A cabinet's removable front panel hangs on two of these, one near each end of the bottom rail. The rail is 40 mm wide, with an 8 mm T-slot along its top. Measure from the slot's centreline on that top face. When shut, the panel's inner face stands 26 mm forward. From it a headed pin points inward, 34 mm up: shank 6 mm in diameter and 10 mm long, head 10 mm in diameter and 2 mm thick. The panel's bottom edge, 1 mm up, is folded inward to 10 mm behind the inner face.

To remove the panel, a person leans its top out by 10 degrees, where it must stop, then lifts it off. It should drop back easily. The panel weighs 3 kg. Surfaces are wiped with alcohol. We need 40 a year.

Each block carries only 15 N, so the panel's movement sets the shape. I mill it from 6061 aluminium: the outline from the side, then the fork and screw hole with the block stood up.

The fork is 7 mm wide for the 6 mm shank, with its floor 31 mm up, and flares to 11 mm at the top to guide the pin in. Its back slopes at 15 degrees. The pin's head drops behind it and ends 0.1 mm clear at its lowest edge, which draws the panel in; the slope leaves the head room when the panel leans.

Below the fork the front also falls back at 15 degrees, clear of the panel's 10. The foot's front face stands 10.9 mm forward, exactly where the fold arrives at 10 degrees, so it is the stop.

An M5 screw clamps a 10 mm lug to the T-slot, its head sunk in a counterbore.

The part in FreeCAD (millimetres):

```python
"""Catch block. A fork for a pin of the front panel, whose head drops behind its sloping back. The leaning panel's fold stops on its foot."""

import math
import FreeCAD as App
import Part
from FreeCAD import Vector

PROFILE = 40
PANEL_T = 2
PANEL_PROUD = 8
PANEL_GAP = 1
BLOCK_W = 20
BLOCK_NOSE = PROFILE / 2 + PANEL_PROUD - PANEL_T
PIN_D = 6
PIN_L = 10
PIN_HEAD_D = 10
PIN_Z = 34
CATCH_H, CATCH_BODY_H, CATCH_SLOT, CATCH_FLARE, CATCH_LUG = 39, 25, 7, 2, 10
CATCH_FLOOR = PIN_Z - PIN_D / 2
PANEL_TILT = 10
FRONT_DEEP = 12  # from the panel's outer face to the inner edge of its fold
CLEAR = {2: 2.4, 2.5: 2.9, 3: 3.4, 4: 4.5, 5: 5.5, 6: 6.6, 8: 9}
COUNTERBORE = {3: 6.5, 4: 8, 5: 9.5, 6: 11, 8: 15}
UP = Vector(0, 0, 1)
RIGHT = Vector(1, 0, 0)
BACK = Vector(0, 1, 0)


def outline(points):
    """A flat face through the points."""
    return Part.Face(Part.makePolygon(points + points[:1]))


def mirrored(points):
    """Half an outline, completed about the x axis."""
    return points + [(x, -y) for x, y in points[::-1] if y]


def drill(shape, place, d, depth):
    return shape.cut(Part.makeCylinder(d / 2, depth, place, -UP))


def counterbore(shape, place, m, sunk, depth):
    shape = drill(shape, place, CLEAR[m], depth)
    return drill(shape, place, COUNTERBORE[m], sunk)


tilt, slope = math.radians(PANEL_TILT), math.tan(math.radians(PANEL_TILT + 5))
foot = BLOCK_NOSE - (FRONT_DEEP - PANEL_T) * math.cos(tilt) - (CATCH_FLOOR - PANEL_GAP) * math.sin(tilt)
chin, head = 17, (BLOCK_NOSE - PIN_L + 0.1, PIN_Z - PIN_HEAD_D / 2)
front = [(foot, 0), (foot, chin), (BLOCK_NOSE - slope * (CATCH_FLOOR - chin), chin), (BLOCK_NOSE, CATCH_FLOOR), (BLOCK_NOSE, CATCH_H)]
back = [(head[0] + slope * (z - head[1]), z) for z in (CATCH_H, CATCH_BODY_H)]
fork = mirrored([(CATCH_FLOOR, CATCH_SLOT / 2), (CATCH_H - CATCH_FLARE, CATCH_SLOT / 2), (CATCH_H, CATCH_SLOT / 2 + CATCH_FLARE)])

section = outline([Vector(-BLOCK_W / 2, y, z) for y, z in front + back + [(-11, CATCH_BODY_H), (-11, 0)]])
catch = section.extrude(RIGHT * BLOCK_W)
corners = [
    e for e in catch.Edges
    if abs(e.CenterOfMass.x) < 0.001 and 0 < e.CenterOfMass.y < head[0] and e.CenterOfMass.z > 1
]
catch = catch.makeFillet(3.5, corners)
catch = catch.cut(outline([Vector(x, 0, z) for z, x in fork]).extrude(BACK * BLOCK_NOSE))
catch = counterbore(catch, Vector(0, 0, CATCH_BODY_H), 5, CATCH_BODY_H - CATCH_LUG, CATCH_BODY_H)

result = catch
Part.show(result)
```
